On each side of a planet wheel, a thin part must keep the wheel's hard, ground face off the softer steel of the carrier; with two per wheel and three wheels that makes 18,000 a year. The wheel is 17.8 mm wide in a 19.2 mm gap and wants 0.2 mm of end play, its bore is 20.6 mm across at the face and its tooth roots 31 mm, and it turns at 690 rpm in grease on a 14 mm pin. The part also has to stop the needle roller cage (14 to 20 mm) from wandering out; the wheel's end thrusts nearly cancel and its rollers take the tilting, so the load on the part is light.

The gap sets the thickness: 19.2 - 17.8 - 0.2 leaves 1.2 mm for two, so 0.6 mm each.

At 18,000 a year a compound die pays. It pierces and blanks the ring from 0.8 mm O1 strip in one stroke, which also keeps hole and rim concentric. The rings are tumbled, then quenched in a press, because thin rings warp. Grinding both faces brings them to 0.6 mm, flat and parallel.

The outside is 24 mm. That gives the wheel a running face 1.7 mm wide outside its chamfered bore, and stays well inside the tooth roots.

The 14.2 mm hole leaves 0.1 mm all round on the pin. It is small enough to cover nearly the whole end of the needle cage, so nothing else is needed to hold the cage.

The model, in build123d:

```python
"""Thrust washer."""

from build123d import *

NEEDLE_CAGE = (14, 20, 17)
WASHER_D = 24
WASHER_T = 0.6
WASHER_PLAY = 0.2
PIN_D = NEEDLE_CAGE[0]
WASHER_BORE = PIN_D + WASHER_PLAY
ON_BASE = (Align.CENTER, Align.CENTER, Align.MIN)

with BuildPart() as washer:
    Cylinder(WASHER_D / 2, WASHER_T, align=ON_BASE)
    Hole(WASHER_BORE / 2)

result = washer.part
```
